Two arms close on the long sides of a crate stack. Each needs a soft face that clamps and centres the crates without marking them; 40 a year.

The face goes on a metal strip whose flat is 300 mm long and 35 mm high, with ramps falling away at both ends. Crates slide along it as the gripper drives in. The two lowest crates meet 5 mm below the strip's upper edge, and each has a rim 10 mm high there.

With the arms open, the rim is 29 mm from the strip. The cylinder can travel 30 mm and pulls the arm in with up to 415 N. If the face had no thickness, the ledge below would end 19 mm under the rim. Every millimetre of thickness takes one away, and 12 mm must remain. Expect grease and neutral cleaner.

Nitrile rubber grips plastic and stands grease. It is a length of bought strip, 16 x 4 mm, glued on, so no mould is needed.

At 4 mm thick, the pads meet the crate after 25 mm. The cylinder keeps 5 mm of stroke to clamp with, and 15 mm of ledge stays under the rim.

The pad lies flush with the strip's upper edge. Its 16 mm cover the whole upper rim of the lowest crate and 5 mm of the next one's lower rim, so it holds both. Over 286 mm of length and 15 mm of rim, 415 N makes about 0.1 MPa, too little to mark a crate.

The base is as long as the strip's flat, 300 mm. Both ends are skived back by 7 mm over the thickness. A crate that slides in meets a slope there, not a square edge that would peel the pad off.

The model, in FreeCAD:

```python
"""Grip pad."""

import math
import FreeCAD as App
import Part
from FreeCAD import Vector

LEDGE_L = 400
STRIP_LEAD = 50
RUBBER_H, RUBBER_T, RUBBER_SKIVE = 16, 4, 60  # the pads clamp the rims where the two lowest crates meet, with 15 of ledge under each side

end, skive = LEDGE_L / 2 - STRIP_LEAD, RUBBER_T * math.tan(math.radians(RUBBER_SKIVE))
y = -RUBBER_H / 2
profile = Part.makePolygon([
    Vector(-end, y, 0),
    Vector(end, y, 0),
    Vector(end - skive, y, RUBBER_T),
    Vector(skive - end, y, RUBBER_T),
    Vector(-end, y, 0),
])
pad = Part.Face(profile).extrude(Vector(0, RUBBER_H, 0))

result = pad
Part.show(result)
```
